This disc floors a polishing head's 74 kPa air chamber. Radii in mm; heights from its lower face.

Below: a ring stack, radius 124, on twelve M5 at 118, bolted from above, sealed round its side at -9; three M3 at 118, 40°, 165° and 290°; a plate, which rises until it stops at 0 between 57 and 69, its diaphragm gripped between disc and ring stack from 93.5 to 99; a flexure, radius 50, at height 2.5, on six M4 at 45.5; in it a rod's foot, radius 38, which stops against the face at 2.5, its screw heads reaching out to 12.25 and up to 5.5; an inflatable ring, 69.3 to 88.7, at height 9, on twelve M3 at 78, with -8° for 0°; an M12 x 1 valve at 58.5, 315°.

Above: a landing face at 18.5; the rod's guide bushing, radius 10, reaching down to 6; three 8 mm drive pins at 60, 335 N each; a diaphragm bead, 3 mm, at 88.5, clamped at 24 by twelve M4 at 97.

Air enters from above at two M5 fittings at 40; one feeds 103.5 at 135°, the other the valve and 79 at 315°.

Slurry wets the rim. At most 3.5 kg. 400 a year.

Steel would weigh about 9 kg, so I use 6061, at 3 kg, anodised against the slurry. The blank is turned, then milled and drilled.

Air has to travel outward inside the disc. I drill two 2.5 mm passages from the rim at height 12 and plug their mouths. Between the inflatable ring's channel, 9 mm high, and the gutter above it, whose floor is at 15 mm, there are 6 mm of metal, so each passage keeps 1.75 mm above and below. The passage at 315° cuts the top of the valve's pocket, which connects the valve without another drilling.

A rim hangs 12 mm below the joint face, with a bore 0.1 mm larger in radius than the ring stack. It centres the stack and gives its side seal a wall. The M5 heads sink into 10 mm counterbores, and radial 3 mm holes let rinse water spin out of them.

CAD program (build123d, mm):

```python
"""Base."""

from math import cos, radians, sin
from build123d import *

def polar(r, angle):
    return (r * cos(radians(angle)), r * sin(radians(angle)))


def circle(r, n, start=0):
    return [polar(r, start + 360 * k / n) for k in range(n)]


def keyed_circle(r, n):
    """A bolt circle with one hole 8 degrees out of step, so that its pieces fit one way only."""
    return [polar(r, -8), *circle(r, n)[1:]]


PITCH = {3: 0.5, 4: 0.7, 5: 0.8, 12: 1}
CLEAR = {3: 3.4, 4: 4.5, 5: 5.5}
SINK = {3: 6.8, 4: 9}
ROLL_GAP = 1.2
BEAD_W = 3.6
BEAD_DEPTH = 2.4
SEAL_DEPTH = 1.2  # seats of the O-rings of 1.5 cord
BASE_T = 24
RECESS_DEPTH = 5.5
PIN_HOLE = 7.98
PIN_PILOT = 7.75
PIN_UNREAMED = 0.5
SLOT_ANGLE = 45
EDGE_ANGLE, BLADDER_ANGLE = SLOT_ANGLE + 90, SLOT_ANGLE + 270  # directions of the two cross passages
TORQUE_PINS = circle(60, 3)
TORQUE_PIN_SUNK = 11
GLAND_W = 2.8
FLEXURE_R = 50
REGISTER_H = 2.5
FLEXURE_SCREWS, FLEXURE_THREAD = circle(45.5, 6), 8.1
FLEXURE_SEAL_R = 40.5
FLEXURE_SEAL_DEPTH = 1.55
CHAMBER_R = 82.5
CLAMP_SCREWS = circle(97, 12)
CLAMP_THREAD = 8.6
OUTER_BEAD_R = 88.5
BASE_R = 132.5
RIM_DROP, RIM_CHAMFER, RIM_PLAY, REGISTER_PLAY = 12, 3, 0.1, 0.05  # the rim centres the ring stack, and its bore is the wall for the stack's side seal
BASE_BORE_R, DRAIN_D, DRAIN_L = 13.5, 3, 10
GUTTER_R, GUTTER_DEPTH = 67, 3.5  # under vacuum the chamber's diaphragm turns down into it, clear of the landing face
CHANNEL_R, CHANNEL_H = (69, 93.5), 9
BLADDER_R = 79
BLADDER_SCREWS = keyed_circle(78, 12)
AIR_D, PASSAGE_H, INLET_R, EDGE_FEED_R, FEED_SEAL_D, FEED_DEPTH = 2.5, 12, 40, 103.5, 6.2, 12.6
PASSAGE_L = BASE_R - INLET_R + 3
BLADDER_FEED, EDGE_FEED = polar(BLADDER_R, BLADDER_ANGLE), polar(EDGE_FEED_R, EDGE_ANGLE)
INLETS = circle(INLET_R, 2, EDGE_ANGLE)
FITTING_THREAD = 7.4
PLUG_THREAD = 9.4
PLUG_SUNK = 6.5
PLUG_BORE = 10.5
VALVE_R, VALVE_THREAD, VALVE_POCKET, VALVE_SEAL_D = 58.5, 10.5, 12, 14.6
VALVE = polar(VALVE_R, BLADDER_ANGLE)
RING_R = 124
RING_SCREW_R = 118
RING_SEAT = 15
RING_HEAD_BORE = 10
RING_SCREWS = circle(RING_SCREW_R, 12)
EDGE_SCREWS, EDGE_THREAD = [polar(RING_SCREW_R, a) for a in (40, 165, 290)], 6.5  # uneven, so that the ring they hold fits one way only


def bent_line(corners, close=False):
    """A line through (r, z) corners; a third number is that corner's radius."""
    radii = [c[2] if len(c) > 2 else 0 for c in corners]
    return FilletPolyline(*[c[:2] for c in corners], radius=radii if close else radii[1:-1], close=close)


def turned(corners, mode=Mode.ADD):
    with BuildSketch(Plane.XZ) as section:
        with BuildLine():
            bent_line(corners, close=True)
        make_face()
    revolve(section.sketch, Axis.Z, mode=mode)


def groove(r, width, z, depth):
    turned([(r - width / 2, z), (r + width / 2, z), (r + width / 2, z + depth), (r - width / 2, z + depth)], Mode.SUBTRACT)


def holes(points, d, z, depth):
    """Holes from height z: upward, or downward if the depth is negative."""
    with Locations(*[(*p, z + depth / 2) for p in points]):
        Cylinder(d / 2, abs(depth), mode=Mode.SUBTRACT)


def tapped(points, size, z, depth):
    holes(points, size, z, depth)
    holes(points, size - PITCH[size], z, depth + 2 * PITCH[size] * depth / abs(depth))


def pin_holes(points, z, depth):
    holes(points, PIN_HOLE, z, PIN_UNREAMED - depth)
    holes(points, PIN_PILOT, z, -depth)


def countersunk(points, size, z, flip=False):
    with Locations(*[Location((*p, z), (180 * flip, 0, 0)) for p in points]):
        CounterSinkHole(CLEAR[size] / 2, SINK[size] / 2, counter_sink_angle=90)


BASE_FLOOR, RIM_BORE_R, DRAIN_H = BASE_T - RECESS_DEPTH, RING_R + RIM_PLAY, RING_SEAT + 1
GUTTER_H = BASE_FLOOR - GUTTER_DEPTH
BASE = [(RIM_BORE_R, 1.5 - RIM_DROP), (RIM_BORE_R + 0.6, -RIM_DROP), (BASE_R - RIM_CHAMFER, -RIM_DROP), (BASE_R, RIM_CHAMFER - RIM_DROP),
        (BASE_R, BASE_T, 1.5), (OUTER_BEAD_R, BASE_T), (OUTER_BEAD_R, BASE_T - ROLL_GAP), (CHAMBER_R, BASE_T - ROLL_GAP, 1), (CHAMBER_R, BASE_FLOOR),
        (BASE_BORE_R, BASE_FLOOR), (BASE_BORE_R, REGISTER_H), (FLEXURE_R + REGISTER_PLAY, REGISTER_H), (FLEXURE_R + REGISTER_PLAY, 0), (RIM_BORE_R, 0)]

# Floor of the air chamber, with cross passages to the inflatable ring (bladder) and valve, and to the ring stack.
with BuildPart() as base:
    turned(BASE)
    groove(sum(CHANNEL_R) / 2, CHANNEL_R[1] - CHANNEL_R[0], 0, CHANNEL_H)
    groove((GUTTER_R + CHAMBER_R) / 2, CHAMBER_R - GUTTER_R, BASE_FLOOR, -GUTTER_DEPTH)
    groove(OUTER_BEAD_R, BEAD_W, BASE_T, -BEAD_DEPTH)
    groove(FLEXURE_SEAL_R, GLAND_W, REGISTER_H, FLEXURE_SEAL_DEPTH)
    holes(RING_SCREWS, CLEAR[5], 0, BASE_T)
    holes(RING_SCREWS, RING_HEAD_BORE, RING_SEAT, BASE_T)
    with PolarLocations(BASE_R, len(RING_SCREWS)), Locations(Pos(Z=DRAIN_H) * Rot(Y=90)):  # rinse water spins out of the counterbores
        Hole(DRAIN_D / 2, DRAIN_L)
    countersunk(BLADDER_SCREWS, 3, GUTTER_H)
    pin_holes(TORQUE_PINS, BASE_FLOOR, TORQUE_PIN_SUNK)
    tapped(EDGE_SCREWS, 3, 0, EDGE_THREAD)
    tapped(CLAMP_SCREWS, 4, BASE_T, -CLAMP_THREAD)
    tapped(FLEXURE_SCREWS, 4, REGISTER_H, FLEXURE_THREAD)
    tapped(INLETS, 5, BASE_FLOOR, -FITTING_THREAD)
    holes([VALVE], VALVE_SEAL_D, 0, SEAL_DEPTH)
    holes([VALVE], 12, 0, VALVE_THREAD)
    holes([VALVE], 12 - PITCH[12], 0, VALVE_POCKET)
    holes([BLADDER_FEED, EDGE_FEED], AIR_D, 0, FEED_DEPTH)
    holes([EDGE_FEED], FEED_SEAL_D, 0, SEAL_DEPTH)
    with Locations(*[Rot(Z=a) * Pos(BASE_R, 0, PASSAGE_H) * Rot(Y=90) for a in (EDGE_ANGLE, BLADDER_ANGLE)]):  # cross passages
        CounterBoreHole(5 / 2, PLUG_BORE / 2, PLUG_SUNK, PLUG_SUNK + PLUG_THREAD)
        CounterBoreHole(AIR_D / 2, (5 - PITCH[5]) / 2, PLUG_SUNK + PLUG_THREAD + 2 * PITCH[5], PASSAGE_L)

result = base.part
```
